Between a robot's upper-arm twist drive and its elbow we need a structural link with room for a 3 mm cable inside.

Heights are measured down from the drive's output face, and angles from the robot's left. At the top, a disc 62 mm in diameter and 10 mm thick is fixed to the output. It has four M3 threads in its rim, 5 mm down, at 60, 120, 240 and 300 degrees. At the bottom the elbow's crown has a shoulder 101 mm down, about 53 mm in diameter. Above it stands a 47 mm spigot, 14 mm high, with five M3 threads in its side, 94 mm down, at 30, 150, 210, 270 and 330 degrees.

The link must carry 107 N m in torsion or bending and be no wider than the drive's 76 mm. It should be light, since the shoulder lifts it. 100 a year.

Torsion, bending and a cable inside all point to a round tube. I turn it from thick-walled 6061 tube, because a solid bar would mostly become chips.

It slides over the disc at the top and the spigot at the bottom, and countersunk M3 screws hold it from outside. Under their heads the wall is 3.5 mm at the top and 3.2 mm at the bottom. Between the joints it thins to about 2.4 mm.

The outside tapers from 69 to 53 mm, and its two lower bends are blended with a 120 mm radius. At the lower end, where the tube is slimmest, 107 N m of bending gives about 19 MPa. So the screws set the limit, not the wall: in torsion each of the five lower ones takes 107/(5 × 0.0235) = 910 N.

CAD program (FreeCAD, mm):

```python
"""Arm tube."""

import math
import FreeCAD as App
import Part
from FreeCAD import Vector

Z = Vector(0, 0, 1)
LEAD_IN = 0.5
ADAPTER = (62, 10)  # a disc on the output that a tube or cup slides over: diameter, thickness
ARM_TUBE = ((69, 0), (69, -12), (66, -42), (54, -82), (53, -101))  # diameter, z
ARM_TUBE_BORE = 47
CROWN_SPIGOT = 14
CLEARANCE = 3.4  # ISO 273, M3
COUNTERSINK = 6.8


def polar(radius, degrees):
    return radius * math.cos(math.radians(degrees)), radius * math.sin(math.radians(degrees))


def clear(outside, z, grip, angles):
    """Countersunk clearance holes, from the seats of the heads towards the axis."""
    depth = grip + 0.3
    steps = [(COUNTERSINK, -0.3), (COUNTERSINK, 0), (CLEARANCE, (COUNTERSINK - CLEARANCE) / 2), (CLEARANCE, depth)]
    points = [Vector(0, 0, -0.3), *[Vector(d / 2, 0, h) for d, h in steps], Vector(0, 0, depth)]
    tool = Part.Face(Part.makePolygon(points + points[:1])).revolve(Vector(0, 0, 0), Z, 360)
    holes = []
    for a in angles:
        inward = Vector(*polar(-1, a), 0)
        place = App.Placement(Vector(*polar(outside / 2, a), z), App.Rotation(Z, inward))
        holes.append(tool.transformed(place.toMatrix()))
    return holes


d, thick = ADAPTER
outer = [Vector(diameter / 2, 0, z) for diameter, z in ARM_TUBE]
bottom = ARM_TUBE[-1][1]
bore = ARM_TUBE_BORE / 2

# The waist above the crown is rounded
radius = 120
corner = outer[3]
up = (outer[2] - corner).normalize()
down = (outer[4] - corner).normalize()
half = (math.pi - up.getAngle(down)) / 2
start = corner + up * (radius * math.tan(half))
end = corner + down * (radius * math.tan(half))
middle = corner + (up + down).normalize() * (radius * (1 / math.cos(half) - 1))

profile = Part.makePolygon([
    end,
    outer[4],
    Vector(bore + LEAD_IN, 0, bottom),
    Vector(bore, 0, bottom + LEAD_IN),
    Vector(bore, 0, -84),
    Vector((d - 1) / 2, 0, -42),
    Vector((d - 1) / 2, 0, -thick - 0.5),
    Vector(d / 2, 0, -thick - 0.5),
    Vector(d / 2, 0, -LEAD_IN),
    Vector(d / 2 + LEAD_IN, 0, 0),
    outer[0],
    outer[1],
    outer[2],
    start,
])
wire = Part.Wire(profile.Edges + [Part.Arc(start, middle, end).toShape()])
tube = Part.Face(wire).revolve(Vector(0, 0, 0), Z, 360)

adapter_screws = clear(ARM_TUBE[0][0], -thick / 2, (ARM_TUBE[0][0] - d) / 2, (60, 120, 240, 300))
crown_screws = clear(ARM_TUBE_BORE + 6.4, bottom + CROWN_SPIGOT / 2, 3.2, (30, 150, 210, 270, 330))

result = tube.cut(adapter_screws + crown_screws)
Part.show(result)
```
